Two folding propeller blades are held between the hub's lower plate and a part above them, which you are to design. Take the rotor's axis as the centre.

The blades turn on 8 mm pins at x = ±30. Each blade pulls outward with 3 kN at full throttle, halfway up the 13.2 mm gap between plate and cap. The plate below is 5 mm thick and shares the load. Each pin reaches 2 mm above the gap, the last 0.3 mm chamfered.

Four M4 screws at (±9, ±14) hold the cap to the hub. A 16 mm plastic washer on each blade rubs against the cap's underside. From above, a screw in each pin presses a 10 mm washer on the cap to set the blade's friction. It gets rain, spray and sun. 8,000 a year, four per craft.

By the levers, the cap takes a little over half of each pull, about 1.6 kN. The two pulls oppose each other, so the cap is mainly a flat tie between the pins, and a stamping in 5052-H32 does that well.

I make it 2.5 mm thick. The pin then ends 0.5 mm below the top face, so its screw clamps cap and washers rather than the pin itself. The pin bears on 1.7 mm of straight length: 1,600/(8 × 1.7) = 118 MPa, against a yield of about 190 MPa.

The eyes have an 11 mm radius, which covers the 16 mm washer and leaves 7 mm of metal round the hole. That metal sees 46 MPa. The pin holes are 8.1 mm and the screw holes 4.5 mm, so the pins locate the cap and the screws don't fight them. There is a 14 mm hole in the middle.

The part in CadQuery (millimetres):

```python
"""Hub cap."""

from math import acos, atan2, cos, hypot, sin
import cadquery as cq

SIDES = (1, -1)
CLEAR = {3: 3.4, 4: 4.5, 5: 5.5, 6: 6.6}  # ISO 273 clearance holes
HUB_SCREW = (9, 14)
HUB_CAP = 2.5
HUB_EYE = 11
BLADE_PIVOT = 30
BLADE_PIN = 8


def four(x, y):
    return [(i * x, j * y) for i in SIDES for j in SIDES]


def tangent(point, centre, r, side):
    """Where a line from a point touches a circle."""
    dx, dy = point[0] - centre[0], point[1] - centre[1]
    angle = atan2(dy, dx) + side * acos(r / hypot(dx, dy))
    return centre[0] + r * cos(angle), centre[1] + r * sin(angle)


HUB_SCREWS = four(*HUB_SCREW)
HUB_REACH = 21

eye, corner = (BLADE_PIVOT, 0), (HUB_SCREW[0] + 8, HUB_REACH + 1)
touch = tangent(corner, eye, HUB_EYE, -1)
tip = BLADE_PIVOT + HUB_EYE

result = (
    cq.Workplane("XY")
    .moveTo(corner[0], -corner[1])
    .lineTo(touch[0], -touch[1])
    .threePointArc((tip, 0), touch)
    .lineTo(*corner)
    .lineTo(-corner[0], corner[1])
    .lineTo(-touch[0], touch[1])
    .threePointArc((-tip, 0), (-touch[0], -touch[1]))
    .lineTo(-corner[0], -corner[1])
    .close()
    .extrude(HUB_CAP)
    .edges("|Z")
    .edges(">Y or <Y")
    .fillet(3)
    .faces(">Z")
    .workplane(origin=(0, 0, 0))
    .pushPoints(HUB_SCREWS)
    .hole(CLEAR[4])
    .pushPoints([(s * BLADE_PIVOT, 0) for s in SIDES])
    .hole(BLADE_PIN + 0.1)
    .pushPoints([(0, 0)])
    .hole(14)
)
```
